This block is the liquid heart of a two-piston bottle-top pump. It sits on the bottle's rim (z = 0, bottle axis x = y = 0, front -y) and joins two cylinders to intake, outlet and return.

- Rim: 30 mm bore, 41 mm outside. A collar with a 38.4 mm bore clamps a flange 3.5 mm high.
- Cylinders: 15 mm outside, at x = ±9; their 1 mm seals, 9 mm bore, lie at z = 30.
- Four seats, 6 x 3.5 mm, with 3 mm balls: inlets lift 1.5 mm, outlets 1 mm against 2.6 mm springs.
- Intake nipple: M18 x 1 from below, nose at z = 9.
- Front spigots: 8 mm, z = 23.5 (delivery) and 13 (return), ending at y = -11 and -14.
- Return tube: 3 mm, y = -12.5. Rear vent plug: 5 mm, z = 23.5.
- Bars: 5.5 mm, along x at y = ±11.5, z = 38.6; 5 mm spacers above them at x = ±9.
- Top: z = 47.
- Dilute acids, alkalis, ethanol; 1 bar; 4,000 a year.

The ducts are wetted and the lower face must seal on glass, so I choose PTFE: inert, and soft enough to need no gasket. It can't be injection moulded, so the block is turned from bar, then drilled and bored from both ends.

That makes every passage a straight hole. The inlets sit near the middle, where the nipple's nose traps their seats. The outlets sit under the cylinders, where the end seals trap theirs. A 3.5 mm port beside each inlet cage runs up to the cylinder. It opens the cage's whole height, so a lifted ball can't shut it.

One 2.5 mm gallery, drilled across from the right, joins both outlets to the delivery spigot. Its mouth is widened to 4 mm for a pressed plug. The 15.1 mm pockets leave 2.9 mm between the cylinders and about 2.4 mm outside them. The body is 38 mm across, and a 42 mm flange gives the collar its hold.

CAD program (CadQuery, mm):

```python
"""Valve block."""

import math
import cadquery as cq

WALL = 2
PLAY = 0.2
JACKET_Z = (6.8, 49)
NECK_FLOOR = 1.4
BLOCK_D, BLOCK_H, FLANGE_D, FLANGE_H = 38, JACKET_Z[1] - WALL, 42, 3.5
PUMP_X, POCKET_D, POCKET_Z, CHAMBER_D, CHAMBER_H = 9, 15.1, 30, 18, 9
CHAMBER_THREAD = 7.4
SEAT_D = 6
SEAT_H = 3.5
SEAT_MOUTH = 3
BALL_D = 3
CAGE_D = 4.2
BALL_OVER_SEAT = BALL_D / math.sqrt(2) - SEAT_MOUTH / 2
INLET_Z = CHAMBER_H + SEAT_H + PLAY
INLET_LIFT = 1.5
OUTLET_Z = POCKET_Z - SEAT_H - 0.1
SPRING_Z = 18.9
CAGE_Z = 21.5
INLET_TOP = round(INLET_Z + BALL_OVER_SEAT + BALL_D / 2 + INLET_LIFT, 1)
SIDES = (-1, 1)
PUMPS, INLETS, PORTS, OUTLETS = ([(k * x, y) for k in SIDES] for x, y in ((PUMP_X, 0), (4, 1.8), (6.8, 3), (9.5, -2.7)))
ANCHOR_Y = 11.5
ANCHOR_D = 5.5
ANCHOR_FACE = 1.8
SPACER_D = 5
SPACER_L = 10
PUMP_SCREWS = [(k * PUMP_X, j * ANCHOR_Y) for k in SIDES for j in SIDES]
PORT_D, PORT_Z, DUCT_D, FEED_D, RETURN_D, RISER_Y = 3.5, 12.5, 3, 2.5, 2.9, 12.5  # the ports open the cages' whole height, so a lifted ball can't shut them
FEED_Z = 23.5
RETURN_Z = 13
SPIGOT_D = 8
SOCKET_Y = 11
VENT_D = 5
STOPPER_D = 4
STOPPER_X = 13.5
BASE_Z = JACKET_Z[1] + NECK_FLOOR
ANCHOR_Z = BASE_Z - SPACER_L - ANCHOR_FACE


def round_(places, d, z0, z1, plane="XY"):
    """Bosses or holes, d across, from z0 to z1 along the plane's normal."""
    return cq.Workplane(plane).workplane(offset=z0).pushPoints(places).circle(d / 2).extrude(z1 - z0)


block = (
    cq.Workplane("XY")
    .circle(BLOCK_D / 2)
    .extrude(BLOCK_H)
    .union(cq.Workplane("XY").circle(FLANGE_D / 2).extrude(FLANGE_H))  # seals on the GL45 rim
    .cut(cq.Workplane("XY").circle(CHAMBER_D / 2).extrude(CHAMBER_THREAD))
    .cut(cq.Workplane("XY").circle((CHAMBER_D - 1) / 2).extrude(CHAMBER_H))
)

holes = [(PUMPS, POCKET_D, POCKET_Z, BLOCK_H), (OUTLETS, SEAT_D, OUTLET_Z, POCKET_Z), (OUTLETS, CAGE_D, CAGE_Z, POCKET_Z),
         (OUTLETS, DUCT_D, SPRING_Z, CAGE_Z), (PORTS, PORT_D, PORT_Z, POCKET_Z), (INLETS, SEAT_D, 0, INLET_Z), (INLETS, CAGE_D, 0, INLET_TOP),
         ([(0, -RISER_Y)], RETURN_D, 0, RETURN_Z), ([(0, RISER_Y)], DUCT_D, 0, FEED_Z), (PUMP_SCREWS, SPACER_D + 0.1, ANCHOR_Z, BLOCK_H)]
for places, d, z0, z1 in holes:
    block = block.cut(round_(places, d, z0, z1))

anchors = [(k * ANCHOR_Y, ANCHOR_Z) for k in SIDES]
block = block.cut(round_(anchors, ANCHOR_D, -BLOCK_D, BLOCK_D, "YZ"))

gallery_y = OUTLETS[0][1]
for z in (FEED_Z, RETURN_Z):
    socket = (
        cq.Workplane("XY", origin=(0, 0, z))
        .polyline([(0, -SOCKET_Y + 0.3 * SPIGOT_D), (SPIGOT_D / 2, -SOCKET_Y), (SPIGOT_D / 2, -BLOCK_D), (0, -BLOCK_D)])
        .close()
        .revolve(360, (0, 0), (0, 1))
    )
    block = block.cut(socket)

block = (
    block
    .cut(round_([(0, FEED_Z)], FEED_D, -gallery_y, BLOCK_D, "XZ"))
    .cut(round_([(0, FEED_Z)], VENT_D, -SOCKET_Y + 0.5, -BLOCK_D, "XZ"))
    .cut(round_([(gallery_y, FEED_Z)], FEED_D, OUTLETS[0][0], BLOCK_D, "YZ"))
    .cut(round_([(gallery_y, FEED_Z)], STOPPER_D, STOPPER_X, BLOCK_D, "YZ"))
)

result = block
```
